- Job: stand that carries a lift-off water tank at the corner of a 230 V appliance, and passes its water to a pump below.
- Datum: floor under the tank's centre; X to the outside, Y to the rear.
- Tank: flat base of about 101 × 99 mm, 114 mm up, leaning 0.55° (higher at +X). It has 14.4 mm holes at X ±26, with 14 mm of free height above the seat.
- Tank valve at X +26: 8 mm stem with a 5.6 × 1.8 O-ring, 6 mm above the seat.
- Water leaves by a tube of 3 mm bore.
- Appliance walls at X −58.5 and Y −49.7; the latter has an opening from X −26.5 to 13.5, 44 mm high, for tubes. Outer faces run flush at X 53.5 and Y 53.3.
- Two posts with 2.3 mm pilot holes rise from the appliance's floor plate, which stands on 1.5 mm feet, and end 108 mm up, at (−40.5, 33.3) and (35.5, −32.7).
- The pump inside reaches 68 mm up.
- Load: 30 N. Splashes.
- 60,000 a year.

The stand is part of a mains appliance's enclosure, so I mould it in flame-retardant ABS: an open-bottomed box with 3 mm walls and 0.55° of draft. The tank's edge stands close to the walls, which stiffen the top. Their lower edge hangs 1.5 mm above the floor, so the two posts carry the 30 N, about 15 N each. At some 15 mm from the walls, that bends a 30 mm wide strip of the 3 mm top with 6 × 15 × 15 / (30 × 3²) = 5 MPa; ABS bears about 40.

Two bosses 12 mm high enter the tank's holes with about 0.2 mm of play all round. One is a plain hollow peg. The other is the valve's socket. Its bore is about 8.4 mm where the O-ring sits; the ring is 9.2 mm outside, so it is squeezed by 0.4 mm, or 23 %. A cone at the mouth leads it in. Under the socket a barbed 4 mm spigot takes the tube.

The screws sit in 7 mm wells, with their heads at least 1 mm below the seat, so the tank lies flat. The front wall has a 40 mm wide opening for the tubes.

CAD program (build123d, mm):

```python
"""Pedestal, drawn in the appliance's frame: the brief's datum lies at X 106.5, Y 294.7, Z 0."""

import math
from functools import cache
from build123d import *

WALL = 2
DRAFT = 0.6
INSIDE_R = 1
DOCK_INSIDE_R = 1.5
SCREW_CLEAR = 3.2
TUBE_BARB = 0.2
DOCK_X = 160
DOCK_SEAM = 245
DOCK_REAR = 348
NOTCH_X = 48
REAR_CORNER = 18
DOCK_WALL = 3
FOOT_Z = 1.5
DOCK_DRAFT = 0.55  # degrees, as on the appliance's walls
PEDESTAL_Z = 114
TANK_LEAN = 0.55
WATER_TANK = (106.5, 294.7)
VALVE_X = 26
PEDESTAL_TOWERS = [(66, 328), (142, 262)]
WAY_X = (80, 120)
sin, cos, tan = (lambda a, f=f: f(math.radians(a)) for f in (math.sin, math.cos, math.tan))
TANK_PLACE = Pos(*WATER_TANK, PEDESTAL_Z) * Rot(0, -TANK_LEAN, 0)


def placed(place, points):
    return [tuple((place * Pos(*p)).position)[:2] for p in points]


def outline(corners, r=0, grow=0):
    """A polygon with rounded corners (a third number is that corner's own radius), moved outward by grow."""
    if sum(a[0] * b[1] - a[1] * b[0] for a, b in zip(corners, [*corners[1:], corners[0]])) < 0:
        corners = corners[::-1]
    ends, edges = [], []
    for before, corner, after in zip([corners[-1], *corners], corners, [*corners[1:], corners[0]]):
        p = Vector(*corner[:2])
        u, v = (p - Vector(*before[:2])).normalized(), (Vector(*after[:2]) - p).normalized()
        turn = math.atan2(u.cross(v).Z, u.dot(v))
        out = Vector(u.Y + v.Y, -u.X - v.X).normalized()
        p += out * (grow / math.cos(turn / 2))
        radius = corner[2] if len(corner) > 2 else r
        radius = max(radius + math.copysign(1, turn) * grow, 0.6) if radius else 0
        reach = radius * math.tan(abs(turn) / 2)
        ends.append((p - u * reach, p + v * reach))
        if radius:
            edges.append(Edge.make_three_point_arc(p - u * reach, p - out * math.copysign(radius / math.cos(turn / 2) - radius, turn), p + v * reach))
    edges += [Edge.make_line(a[1], b[0]) for a, b in zip(ends, [*ends[1:], ends[0]]) if (a[1] - b[0]).length > 1e-6]
    return facing_up(Face(Wire(edges)))


def facing_up(face):
    return face if face.normal_at().Z > 0 else -face


def rect(x0, x1, y0, y1, r=0, grow=0):
    return outline([(x0, y0), (x1, y0), (x1, y1), (x0, y1)], r, grow)


def centred(at, w, h, r=0, angle=0, grow=0):
    return Pos(*at) * Rot(0, 0, angle) * rect(-w / 2, w / 2, -h / 2, h / 2, r, grow)


def disc(at, d):
    return Pos(*at) * Face(Wire.make_circle(d / 2))


def discs(places, d):
    return [disc(at, d) for at in places]


def prism(sketch, z0, z1, draft=DRAFT, on=Plane.XY):
    """The sketch at z0, drawn out to z1 and narrowing on the way."""
    height = (0, 0, abs(z1 - z0))
    if draft and len(sketch.edges()) == 1:
        r = sketch.edges()[0].radius
        solid = Pos(sketch.center()) * Solid.make_cone(r, r - height[2] * tan(draft), height[2])
    else:
        solid = Solid.extrude_taper(sketch, height, draft) if draft else Solid.extrude(sketch, height)
    return on.location * Pos(0, 0, z0) * (solid if z1 > z0 else solid.mirror(Plane.XY))


def pad(sketches, z0, z1, draft=DRAFT, on=Plane.XY, mode=Mode.ADD):
    add([prism(s, z0, z1, draft, on) for s in (sketches if isinstance(sketches, list) else [sketches])], mode=mode)


def pocket(sketches, z0, z1, draft=DRAFT, on=Plane.XY):
    pad(sketches, z0, z1, draft, on, Mode.SUBTRACT)


def at_level(lines, z):
    return [edge for edge in lines if all(abs((edge @ t).Z - z) < 0.01 for t in (0, 0.5, 1))]


def ridges(solid, sense=1):
    """The edges at which two faces of a solid meet in a sharp outside corner; with sense -1, in an inside one."""
    sides = {}
    for face in solid.faces():
        for edge in face.edges():
            sides.setdefault(edge, []).append((face.normal_at(edge @ 0.5), edge % 0.5))
    return [edge for edge, found in sides.items() if len(found) == 2 and sense * found[0][0].cross(found[1][0]).dot(found[0][1]) > sin(30)]


def rounded(room, mouth, r=INSIDE_R):
    """A hollow with all its corners rounded, but for those of its mouth at that height."""
    return room.fillet(r, [edge for edge in ridges(room) if not at_level([edge], mouth)])


def holes(places, d, z0, z1, on=Plane.XY):
    pocket(discs(places, d), z0, z1, 0, on)


def spun(profile, at=(0, 0), start=0, arc=360, on=Plane.XY):
    return on.location * Pos(*at) * Rot(0, 0, start) * Solid.revolve(Plane.XZ * (profile if isinstance(profile, Face) else outline(profile)), arc, Axis.Z)


def turned(profile, at=(0, 0), start=0, arc=360, on=Plane.XY, mode=Mode.ADD):
    """A revolve of (r, z) or (r, z, fillet) corners."""
    add(spun(profile, at, start, arc, on), mode=mode)


def tube_spigot(at, d, z0, z1, on=Plane.XY):
    """A barbed spigot for 3 x 5 tube, from its root z0 to its tip z1."""
    r, back = d / 2, math.copysign(1, z0 - z1)
    turned([(0, z0), (r, z0), (r - 0.05, z1 + 3.4 * back), (r - 0.05 + TUBE_BARB, z1 + 3 * back), (r - 0.2, z1), (0, z1)], at, on=on)


def pedestal_plan(grow=0, corner=5):
    return outline([(NOTCH_X + 0.3, DOCK_SEAM + 0.2, corner), (DOCK_X, DOCK_SEAM + 0.2, 0), (DOCK_X, DOCK_REAR, REAR_CORNER - 4), (NOTCH_X + 0.3, DOCK_REAR, 0)], grow=grow)


SEAT = Plane(TANK_PLACE)
SEAT_SCREW_Z = PEDESTAL_Z - 6
SOCKET, PEG = placed(TANK_PLACE, [(VALVE_X, 0), (-VALVE_X, 0)])


@cache
def make_pedestal():
    above = lambda z: prism(centred((0, 0), 200, 200), z, 30, 0, SEAT)
    with BuildPart() as pedestal:
        add(prism(pedestal_plan(), FOOT_Z, PEDESTAL_Z + 2, DOCK_DRAFT).cut(above(0)))
        add(rounded(prism(pedestal_plan(-DOCK_WALL, 6), FOOT_Z, PEDESTAL_Z + 2, DOCK_DRAFT).cut(above(-DOCK_WALL)), FOOT_Z, DOCK_INSIDE_R), mode=Mode.SUBTRACT)
        pad(discs([SOCKET, PEG], 14), PEDESTAL_Z - 1, PEDESTAL_Z + 12, 2)  # take the tank
        pocket(disc(PEG, 10), PEDESTAL_Z - 4, PEDESTAL_Z + 10, 2)
        tube_spigot(SOCKET, 4, PEDESTAL_Z - 2, PEDESTAL_Z - 11)
        pocket(disc(SOCKET, 8.5), PEDESTAL_Z + 12, PEDESTAL_Z)
        pocket(disc(SOCKET, 10), PEDESTAL_Z + 12, PEDESTAL_Z + 9.5, 20)  # lead-in for the O-ring
        holes([SOCKET], 2, PEDESTAL_Z - 11, PEDESTAL_Z + 1)
        pad(discs(PEDESTAL_TOWERS, 11), PEDESTAL_Z - 1.5, SEAT_SCREW_Z)
        pocket(discs(PEDESTAL_TOWERS, 7), PEDESTAL_Z + 1, SEAT_SCREW_Z + WALL)
        holes(PEDESTAL_TOWERS, SCREW_CLEAR, SEAT_SCREW_Z, PEDESTAL_Z)
        pocket(rect(*WAY_X, DOCK_SEAM - 2, DOCK_SEAM + 8), 0, 44, 3)
    return pedestal.part


result = make_pedestal()
```
